Operators release a power supply's latch by pushing this small finger piece sideways, to the right.

- It sits on a flat steel strip, 6.8 mm wide and 0.6 mm thick, that sticks out of the module's front. The strip has a 2.2 mm hole on its centre line and ends 3.5 mm ahead of it. All positions are from that hole, at the strip's top face.
- The front plate is 6.7 mm behind. The module's top is 2 mm above and its left side 7.5 mm to the left.
- An inlet flange lies 6.7 mm below. A lamp, standing 2.2 mm off the plate, begins 9.8 mm to the right.
- The strip swings 5.9 degrees to the right, about a point 50.7 mm behind and 6.7 mm to the left, under a push of about 9 N.
- Bare fingers must not meet the strip's edges.
- Flame-retardant, since it sits beside a mains inlet. Moulds here have no slides.
- 20,000 a year.

A cap that straddles the strip covers its edges and gives the finger a flank to push. Moulded in black PC-ABS V0, it is open below and behind, so the strip enters from the rear and a plain two-part mould releases it with 1 degree of draft.

The skirt reaches 5 mm below the strip's top and the roof rises 1.4 mm above it. That makes a 6.4 mm high flank, clear of the inlet flange and the module's top. Outside it is 9.6 mm wide. At the end of the swing its rear right corner stands 9.5 mm to the right of the hole's starting point, just short of the lamp.

The pocket is 7.5 mm wide at the rim and narrows with the draft to 7.33 mm at the roof, where the strip lies with 0.26 mm a side. Side walls are about 1 mm thick, near enough to the roof for even cooling. The left front corner is swept in a large curve where the finger lands. A countersunk 2.2 mm hole takes an M2 screw, with room under the strip for its nut.

The part in FreeCAD (millimetres):

```python
"""Latch knob. A cap, open below and behind, that straddles the steel strip."""

import math

import FreeCAD as App
import Part
from FreeCAD import Vector

KNOB_TOP = 1.4
KNOB_SKIRT = 5


def outline(corners, z, inset=0):
    """A polygon; a corner's third number is its radius."""
    points = [Vector(corner[0], corner[1], z) for corner in corners]
    following = points[1:] + points[:1]
    bends = []
    for i, corner in enumerate(corners):
        before = (points[i] - points[i - 1]).normalize()
        after = (following[i] - points[i]).normalize()
        turn = before.getAngle(after)
        inward = (after - before) * (1 / math.sin(turn))
        point = points[i] + inward * inset
        if len(corner) == 3:
            radius = corner[2] - inset
            reach = radius * math.tan(turn / 2)
            centre = point + inward * radius
            middle = centre - inward * (radius / inward.Length)
            bends.append([point - before * reach, middle, point + after * reach])
        else:
            bends.append([point])

    edges = []
    for bend, next_bend in zip(bends, bends[1:] + bends[:1]):
        if len(bend) == 3:
            edges.append(Part.Arc(*bend).toShape())
        edges.append(Part.LineSegment(bend[-1], next_bend[0]).toShape())
    return Part.Wire(edges)


def tapered_block(corners, height, taper, top_radius):
    """A block that stands on the skirt's lower end, with its top edges rounded."""
    inset = height * math.tan(math.radians(taper))
    bottom = outline(corners, -KNOB_SKIRT)
    top = outline(corners, -KNOB_SKIRT + height, inset)
    block = Part.makeLoft([bottom, top], True, True)
    top_face = max(block.Faces, key=lambda face: face.CenterOfMass.z)
    return block.makeFillet(top_radius, top_face.Edges)


def knob_pocket():
    return tapered_block(
        [(-3.75, 6), (-3.75, -3.7, 6.9), (0.05, -9.25, 1.9), (3.75, -9.25, 1.9), (3.75, 6)],
        KNOB_SKIRT,
        taper=1,
        top_radius=0.3,
    )


knob = tapered_block(
    [(-4.8, 4.5), (-4.8, -4, 8), (-0.5, -10.3, 3), (4.8, -10.3, 3), (4.8, 4.5)],
    KNOB_SKIRT + KNOB_TOP,
    taper=1,
    top_radius=0.6,
).cut(knob_pocket())

screw_top = Vector(0, 0, KNOB_TOP)
down = Vector(0, 0, -1)
hole = Part.makeCylinder(2.2 / 2, KNOB_TOP + KNOB_SKIRT, screw_top, down)
countersink = Part.makeCone(4.2 / 2, 0, 4.2 / 2, screw_top, down)

result = knob.cut(hole.fuse(countersink))
Part.show(result)
```
